- Carries a small roller pump on a 2 mm deck. 100 a year.
- Datum: rotor axis at the deck's top; y to the rear.
- The rotor hangs on two stacked 12 x 21 x 5 bearings, centred at z = 4.5 and 9.5. The hose pushes it sideways with 46 N at z = 20. Bearings slide in by hand. The rotor's underside is at z = 12, with a recess 28 across and 2 deep.
- Motor under the deck: face at z = -2, pilot 22 x 2, M3 on a 31 square. The deck's hole is 29.
- The pump's shoe lies at z = 10, on 6 mm shanks with M4 ends at (-38, 2) and (35, 4).
- M5 hose elbows at (±29.8, 19).
- M3 screws into the frame at (-36, 14) and (41, 14).
- A split hose must drain to the front, visibly, and stay out of bearings and motor.

The upper bearing takes 46 x (20 - 4.5) / 5 = 143 N, so its seat should be stiff metal. I mill the platform from 6061, 89 x 78 x 10 mm.

Both bearings share one 21.02 mm bore, 0.02 mm loose for retaining compound, down to a shoulder. The bore stands in a 25 mm boss that rises 3 mm above the plate into the rotor's recess. Round it I sink a 51 mm sump, 4 mm deep, so leaked water lies 7 mm below the boss's rim. A 6 mm hole drilled from the front drains it. But the sump ends 25.5 mm from the axis, and the hose runs on to elbows at 35.3 mm: on a flat plate, a split at a barb would drip outside the sump and could run off to the rear. So I mill a groove under each hose end, 6 mm wide and 4 mm deep, from the sump to 4 mm short of the elbow's axis. That is 1 mm past the hose's end, and leaves 1.5 mm of metal beside the elbow's thread. A 3 mm weep hole to the rear drains the room under the bearings, but not to the bottom: its lower edge is at z = 0.8 and the motor's pilot ends at z = 0, so 0.8 mm of water can stand on the pilot. I ask the motor's designer for a ring 6 x 12 x 1.5 mm, bonded to the pilot round the shaft, to keep it out; it stands 0.7 mm above that water and clears the lower bearing by 0.5 mm.

Underneath, a 28 mm register passes through the deck and takes the motor's pilot. The motor's four screws stand in the sump and are sealed. The shoe's two screws get 6 mm seats, 3 mm deep, so plain shanks and not threads take the hose's push. It's anodised black.

The model, in CadQuery:

```python
"""Pump platform. The rotor's bearings slide into a boss; the sump round it takes what a split hose spills, and drains to the front. Origin: on the rotor's axis, in the underside."""

import math
import cadquery as cq

CLEARANCE = {2: 2.4, 2.5: 2.9, 3: 3.4, 4: 4.5, 5: 5.5}
RUNNING = 0.03
SLIP = 0.02
BASE_L = 430
DECK_Z = 135
NOTCH_L = 260
PLATE_T = 8
END_X = (BASE_L - PLATE_T) / 2
BULKHEAD_X = (NOTCH_L + PLATE_T) / 2
PLATFORM_SCREW_Y = 66
NEMA17 = (42.3, 34, 31, 3, 4.5, 24)
PILOT = 22
PILOT_H = 2
HOSE_D = 4
PUMP_AT = (170, 52)
PLATFORM_X, PLATFORM_Y, PLATFORM_T = (126, 215), (2, 80), 10
BOSS_D, BOSS_H, SUMP_D, SUMP_DEPTH, WEEP_D, WEEP_Z = 25, 3, 51, 4, 3, 2.3
BEARING_6801, ROTOR_BEARING_Z, BEARING_SHOULDER = (12, 21, 5, 14.9), DECK_Z + 2, 18.5
ROTOR_SEAT_D = BEARING_6801[1] + SLIP
TRACK_R = 23.5
WRAP = 140
PUMP_HOSE_R = TRACK_R - HOSE_D / 2
PUMP_HOSE_RUN = 28
REGISTER_D, REGISTER_H = 28, 1.8  # centres the motor in the platform, through the deck
POST_AT = (132, 54)
LOCK_AT = (205, 56)
SHANK_D = 6
SHANK_SEAT = 3
SPOUT_X = 167
LEAK_D = 6
LEAK_L = 30
GROOVE_W = 6
GROOVE_L = PUMP_HOSE_RUN - 4 - GROOVE_W / 2  # between the centres of its round ends; it stops 4 short of the elbow's axis
SIDES = (-1, 1)


def polar(centre, r, angle):
    return centre[0] + r * math.cos(math.radians(angle)), centre[1] + r * math.sin(math.radians(angle))


def less(point, origin):
    return tuple(a - b for a, b in zip(point, origin))


PLATFORM_SCREWS = [(BULKHEAD_X, PLATFORM_SCREW_Y), (END_X, PLATFORM_SCREW_Y)]
TRACK_ENDS = [(270 + s * WRAP / 2, 270 + s * (WRAP / 2 + 90)) for s in SIDES]  # where the track ends, and the way on from there
PUMP_HOSE_HOLES = [polar(polar(PUMP_AT, PUMP_HOSE_R, end), PUMP_HOSE_RUN, way) for end, way in TRACK_ENDS]


def top(places):
    return [less(p, PUMP_AT) for p in places]


(x0, y0), (x1, y1) = (less(corner, PUMP_AT) for corner in zip(PLATFORM_X, PLATFORM_Y))
boss = PLATFORM_T + BOSS_H
deck = cq.Workplane("XY", origin=(0, 0, PLATFORM_T))

platform = (
    cq.Workplane("XY", origin=(x0, y0, 0))
    .box(x1 - x0, y1 - y0, PLATFORM_T, centered=False)
    .edges("|Z")
    .fillet(2)
    .union(cq.Workplane("XY").circle(REGISTER_D / 2).extrude(-REGISTER_H))
    .cut(deck.circle(SUMP_D / 2).extrude(-SUMP_DEPTH))
)

# grooves under the hose's ends, which lead a leak at a barb into the sump
for end, way in TRACK_ENDS:
    x, y = polar(polar((0, 0), PUMP_HOSE_R, end), GROOVE_L / 2, way)
    groove = (
        cq.Workplane("XY", origin=(x, y, PLATFORM_T))
        .slot2D(GROOVE_L + GROOVE_W, GROOVE_W, way)
        .extrude(-SUMP_DEPTH)
    )
    platform = platform.cut(groove)

platform = platform.union(cq.Workplane("XY").circle(BOSS_D / 2).extrude(boss))

# the rotor's bearing seat, its shoulder and the motor's pilot, with lead-ins
lead = 0.3
seat_r, pilot_r = ROTOR_SEAT_D / 2, (PILOT + RUNNING) / 2
seat_z, pilot_z = ROTOR_BEARING_Z - DECK_Z, PILOT_H + 0.8 - REGISTER_H
bore = (
    cq.Workplane("XZ")
    .polyline([
        (0, -REGISTER_H),
        (pilot_r + lead, -REGISTER_H),
        (pilot_r, -REGISTER_H + lead),
        (pilot_r, pilot_z),
        (BEARING_SHOULDER / 2, pilot_z),
        (BEARING_SHOULDER / 2, seat_z),
        (seat_r, seat_z),
        (seat_r, boss - lead),
        (seat_r + lead, boss),
        (0, boss),
    ])
    .close()
    .revolve(360, (0, 0, 0), (0, 1, 0))
)
platform = platform.cut(bore)

platform = (
    platform.copyWorkplane(deck)
    .rarray(NEMA17[2], NEMA17[2], 2, 2)
    .hole(CLEARANCE[3])
    .copyWorkplane(deck)
    .pushPoints(top(PLATFORM_SCREWS))
    .cboreHole(CLEARANCE[3], 6, SUMP_DEPTH)
    .copyWorkplane(deck)
    .pushPoints(top(PUMP_HOSE_HOLES))
    .hole(5)
    .copyWorkplane(deck)
    .pushPoints(top([POST_AT, LOCK_AT]))
    .hole(4)
    .copyWorkplane(deck)
    .pushPoints(top([POST_AT, LOCK_AT]))
    .cskHole(SHANK_D, SHANK_D + 2 * lead, 90, depth=SHANK_SEAT)
)

# the spout's hole, with a drill's point
spout = (
    cq.Workplane("XY", origin=(SPOUT_X - PUMP_AT[0], y0, PLATFORM_T / 2))
    .polyline([
        (0, 0),
        (LEAK_D / 2, 0),
        (LEAK_D / 2, LEAK_L),
        (0, LEAK_L + LEAK_D / 2 / math.tan(math.radians(118 / 2))),
    ])
    .close()
    .revolve(360, (0, 0, 0), (0, 1, 0))
)
platform = platform.cut(spout)

# drains the room under the bearings, down to z = 0.8; the ring asked for on the motor's pilot is to keep the rest from the shaft
weep = cq.Workplane("XZ", origin=(0, y1, WEEP_Z)).circle(WEEP_D / 2).extrude(y1)
platform = platform.cut(weep)

result = platform
```
